- Two of these are the rear contact points of a small speaker that leans on its opened handle. They must not slip on a smooth table or mark it.
- Datum: outer face of the handle's crossbar, z outward.
- The ABS crossbar has a hole for each foot, 2.2 mm in diameter and 2.4 deep.
- In use the foot's axis stands 30 degrees from vertical.
- Load: up to 10 N on each foot, at which point the handle folds.
- Skin oil, sun cream, pool water.
- Quantity: 100,000 a year.

Grip on a smooth table calls for rubber. I choose NBR because it stands skin oil and takes cyanoacrylate well, which silicone doesn't without a primer.

The foot meets the table 30 degrees off its axis, so a flat end would stand on its edge. I round the 3 mm head with a 1.4 mm radius, and the contact then falls on the curve. It stands 2 mm out.

A stem 2.1 mm in diameter and 2.3 long goes into the hole, with 0.05 a side for adhesive and a chamfer to start it. The head's shoulder lies on the crossbar and is bonded too, so the push along the table isn't left to the stem alone.

It is compression moulded and parted at the shoulder, its widest place, so both halves pull straight.

The part in CadQuery (millimetres):

```python
"""Handle foot."""

import cadquery as cq

NUB_D = 3
NUB_H = 2
NUB_STEM_D, NUB_STEM_L = 2.2, 2.3

foot = (
    cq.Workplane("XY")
    .circle(NUB_D / 2)
    .extrude(NUB_H)
    .faces(">Z")
    .edges()
    .fillet(NUB_D / 2 - 0.1)
)

# stem and shoulder are bonded with cyanoacrylate
foot = (
    foot.faces("<Z")
    .workplane()
    .circle(NUB_STEM_D / 2 - 0.05)
    .extrude(NUB_STEM_L)
    .faces("<Z")
    .edges()
    .chamfer(0.3)
)

result = foot
```
